An open-frame mains supply stands over the earthed steel floor of a rack case, with mains voltage, and about 340 V once rectified, on the solder joints beneath it. This part keeps those joints from the floor if a lead end is long or something conductive falls in. Taking the supply's centre as datum, its board measures 76.2 x 50.8 mm, and its underside is 6.8 mm above the floor. It rests on four round standoffs, 4.2 mm across, at ±34.925 and ±22.225 mm. The floor can reach about 70 °C, and material near mains must not feed a fire. The cover's lip, 1.2 mm thick, slides in along the floor from the front after the film is laid, and stops 26 mm in front of the forward supply's centre. There are two supplies in each case, so 6,000 parts a year.

A flat film stuck to the floor is enough, because the supply already stands clear of the steel. I use 0.5 mm flame-retardant polycarbonate, which withstands 70 °C and leaves 6.3 mm of air under the board.

The film has the board's full outline, 76.2 x 50.8 mm, so it lies beneath every joint. Only the corners are missing, where the standoffs pass. Round holes there would leave a rim of less than 1.1 mm outside each standoff, which tears in cutting or handling. Open notches of 6.5 x 6.5 mm avoid the rim and clear the standoffs by 1.2 mm, enough to lay the film by hand. The forward film's front edge is only 0.6 mm from the cover's lip, which would catch a film laid further forward. So that film is laid back against its two rear standoffs, and the lip then clears it by 1.8 mm.

With straight edges and no small openings, one stroke of a steel-rule die makes it. It fits either way round.

The model, in CadQuery:

```python
"""Insulator."""

import cadquery as cq

PSU = (76.2, 50.8)
FILM_T, FILM_NOTCH = 0.5, 6.5

film = (
    cq.Workplane("XY")
    .rect(*PSU)
    .extrude(FILM_T)
    .cut(
        cq.Workplane("XY")
        .rarray(*PSU, 2, 2)
        .rect(2 * FILM_NOTCH, 2 * FILM_NOTCH)
        .extrude(FILM_T)
    )
)

result = film
```
